A dust bin is held in its robot by a thumb slide in the bin's cover. Your piece hangs under the polycarbonate cover, is welded to it, guides the slide and keeps dust out of the latch.

Datum: the cover's underside, depths downward, and the inner face of the bin's front wall, y rearwards. The slide is 21 mm wide, its underside 10 deep, and moves 2.6 mm. Its bolt leaves forwards through the bin's wall. Ears at its sides reach 13 mm from the middle, 5 to 6.8 deep; their front faces are at y 2.75 when latched. Its tail is then at y 18.6. A spring 4 mm across pushes it forward with up to 5.4 N from a seat at y 21.2.

Ribs on the cover leave 38.2 mm across for you. A foam strip, 34 wide and 1.2 thick, seals you to the bin's wall, down to depth 14. 60,000 a year.

Welding to the cover asks for the same plastic, so the cup is polycarbonate. It is an open box of 38 × 22 mm with 1.6 mm walls and a 1.8 mm floor at depth 10, on which the slide runs.

Two rails, 3 mm high, guide the slide with 0.2 mm each side, and the ears pass 0.2 mm above the rails. The front wall is open 21.4 mm wide for the bolt; what remains beside the opening stops the ears. The rear wall stops the tail after 2.6 mm and carries the spring.

The front face stands 0.9 mm off the bin's wall, which squeezes the 1.2 mm foam by a quarter. A tongue below the floor backs the foam down to depth 14.

The model, in CadQuery:

```python
"""Latch cup, in the robot's coordinates with z up: the cover's underside lies at z = 73, the inner face of the bin's front wall at y = -26.4."""

import math

import cadquery as cq

SLIGHT = 0.6
BIN_Z = (26, 73)
POCKET_Z = 63
LATCH_CUP = (19, -25.5, -3.5)
LATCH_X = 10.5
LATCH_SEAL = (59, 1.2)

half, y0, y1 = LATCH_CUP
middle = (y0 + y1) / 2
floor_z = POCKET_Z - 1.8

outside = cq.Sketch().rect(2 * half, y1 - y0).vertices().fillet(2)
inside = cq.Sketch().rect(2 * half - 3.2, y1 - y0 - 3.2).vertices().fillet(0.8)

cup = (
    cq.Workplane("XY", origin=(0, middle, BIN_Z[1]))
    .placeSketch(outside)
    .extrude(floor_z - BIN_Z[1], taper=SLIGHT)
)

# backs the seal
seal_back = (
    cq.Workplane("XY", origin=(0, y0 + 1, floor_z))
    .rect(2 * half - 4, 1.6)
    .extrude(LATCH_SEAL[0] - floor_z, taper=SLIGHT)
)

pocket = (
    cq.Workplane("XY", origin=(0, middle, BIN_Z[1]))
    .placeSketch(inside)
    .extrude(POCKET_Z - BIN_Z[1], taper=SLIGHT)
)

# the latch's opening is 2 * LATCH_X + 0.4 wide at the pocket's floor and widens upwards
opening_height = BIN_Z[1] + 1 - POCKET_Z
widening = 2 * opening_height * math.tan(math.radians(SLIGHT))
opening = (
    cq.Workplane("XY", origin=(0, y0, BIN_Z[1] + 1))
    .rect(2 * LATCH_X + 0.4 + widening, 6 + widening)
    .extrude(-opening_height, taper=SLIGHT)
)

ribs = (
    cq.Workplane("XY", origin=(0, middle, POCKET_Z))
    .pushPoints([(-LATCH_X - 0.9, 0), (LATCH_X + 0.9, 0)])
    .rect(1.4, y1 - y0 - 2)
    .extrude(3)
)

result = cup.union(seal_back).cut(pocket).cut(opening).union(ribs)
```
